This is the fixed core of a drone's outer-rotor motor: it stands on the motor mount, and holds the bearings and the stator.

Heights are from the mount's face.
- **Mount:** a 51.9 mm pilot, 4 mm high, and four M8 screws from below on a 76 mm circle.
- **Bearings:** two, 25 x 52 x 15 mm, with lower faces at 9 and 83 mm. The upper one takes the lift; the lower one must float endwise but not drop out.
- **Stator:** 66 mm bore, reaching up to 103 mm. It stands on a 1.5 mm cover plate at 24 mm, with four M5 screws from below and one 6 mm pin, all on an 84 mm circle.
- **Shaft:** 31.4 mm above the upper bearing.
- **Earth lead:** an M5 lug at the side of the foot.

Lift is up to 2 kN and torque 120 N·m. Rain gets in. 180 a year.

Lift, torque and alignment all meet here, so it is one piece, turned from 7075.

The bore is open from below and ends in a lip of 45 mm bore at 98 mm. The upper bearing pushes up against that lip, so no friction joint carries the lift. The lip is 5 mm thick: 2000 / (π × 52 × 5) = 2.4 MPa in shear. Both seats are cut in one chucking, which keeps them in line. The upper is 51.99 mm, to grip when cold (some 17 K of warming frees the steel ring in the aluminium, and then the lift holds it against the lip); the lower is 52.01 mm, to let the bearing slide. A circlip groove below it leaves 0.3 mm of float.

The foot is 100 mm across and 24 mm high, enough for M8 threads 16 mm deep and for M5 heads sunk 10 mm. The neck is 65.96 mm, for the stator's bore, with a 7 mm wall round the bearings.

A flat on the foot takes the earth lug. It is masked from the anodising, as are the foot's underside, the stator seat and both bearing seats: a film of 10 µm narrows a bore by about 0.01 mm, which is all the play that the lower bearing has.

The model, in CadQuery:

```python
"""Bearing tower."""

import math
import cadquery as cq

MOUNT_PCD, MOUNT_THREAD = 76, 16
BEARING_OD = 52
BEARING_W = 15
BEARING_Z = (9, 83)
HOUSING_D = BEARING_OD - 0.01
FLOATING_D = BEARING_OD + 0.01
END_FLOAT = 0.3
CIRCLIP_GROOVE_D = 55
CIRCLIP_GROOVE_W = 2.15
TOWER_BASE_D, TOWER_BASE_H, TOWER_D, TOWER_H, TOWER_LIP_D = 100, 24, 66, 103, 45
STATOR_PCD, STATOR_SCREW_Z = 84, 10
STATOR_PIN_D = 6
STATOR_PIN_ANGLE = 22.5
EARTH_ANGLE, EARTH_FLAT, EARTH_THREAD = 157.5, TOWER_BASE_D / 2 - 1, 11  # a bare flat on the tower's foot, for the bonding lead


def polar(radius, angle, z=0.0):
    return cq.Vector(radius * math.cos(math.radians(angle)), radius * math.sin(math.radians(angle)), z)


def turned(profile):
    """Revolves a closed (radius, z) outline about Z."""
    return cq.Workplane("XZ").polyline(profile).close().revolve(360, (0, 0), (0, 1))


def tapped(size, thread, depth):
    """A blind thread at its major diameter, and the tap drill's hole beyond it."""
    r = size / 2
    core = {4: 3.3, 5: 4.2, 6: 5, 8: 6.8, 10: 8.5}[size] / 2
    tip = core * math.tan(math.radians(20))  # the cone of a 140 degree drill
    return turned([(0, 0), (r, 0), (r, thread), (core, thread), (core, depth), (0, depth + tip)])


LIP_Z = BEARING_Z[1] + BEARING_W
CIRCLIP_Z = BEARING_Z[0] - END_FLOAT
TOWER_PROFILE = [(FLOATING_D / 2, 0.8), (FLOATING_D / 2 + 0.8, 0), (TOWER_BASE_D / 2 - 1, 0), (TOWER_BASE_D / 2, 1), (TOWER_BASE_D / 2, TOWER_BASE_H), (TOWER_D / 2 - 0.02, TOWER_BASE_H),
                 (TOWER_D / 2 - 0.02, TOWER_H - 1), (TOWER_D / 2 - 1, TOWER_H), (TOWER_LIP_D / 2, TOWER_H), (TOWER_LIP_D / 2, LIP_Z), (HOUSING_D / 2, LIP_Z),
                 (HOUSING_D / 2, BEARING_Z[1]), (FLOATING_D / 2, BEARING_Z[1] - 1)]
STATOR_PIN_AT = polar(STATOR_PCD / 2, STATOR_PIN_ANGLE)
TOWER_EARTH = cq.Plane(polar(EARTH_FLAT, EARTH_ANGLE, TOWER_BASE_H / 2), polar(1, EARTH_ANGLE + 90), polar(1, EARTH_ANGLE))
EARTH_INWARD = cq.Plane(TOWER_EARTH.origin, TOWER_EARTH.xDir, polar(-1, EARTH_ANGLE))

tower = turned(TOWER_PROFILE)
tower = tower.cut(
    cq.Workplane("XY", origin=(0, 0, CIRCLIP_Z - CIRCLIP_GROOVE_W))
    .circle(CIRCLIP_GROOVE_D / 2)
    .extrude(CIRCLIP_GROOVE_W)
)
for angle in (45, 135, 225, 315):
    tower = tower.cut(tapped(8, MOUNT_THREAD, MOUNT_THREAD + 4).translate(polar(MOUNT_PCD / 2, angle)))
tower = (
    tower.faces("<Z")
    .workplane(origin=(0, 0, 0))
    .polarArray(STATOR_PCD / 2, 0, 360, 4)
    .cboreHole(5.5, 10, STATOR_SCREW_Z, TOWER_BASE_H)
)
tower = tower.cut(cq.Workplane("XY", origin=STATOR_PIN_AT.toTuple()).circle(STATOR_PIN_D / 2).extrude(TOWER_BASE_H))
tower = tower.cut(cq.Workplane(TOWER_EARTH).rect(TOWER_BASE_D, 2 * TOWER_BASE_H).extrude(TOWER_BASE_D / 2))
tower = tower.cut(cq.Workplane(obj=tapped(5, EARTH_THREAD, EARTH_THREAD + 3).val().moved(cq.Location(EARTH_INWARD))))

result = tower
```
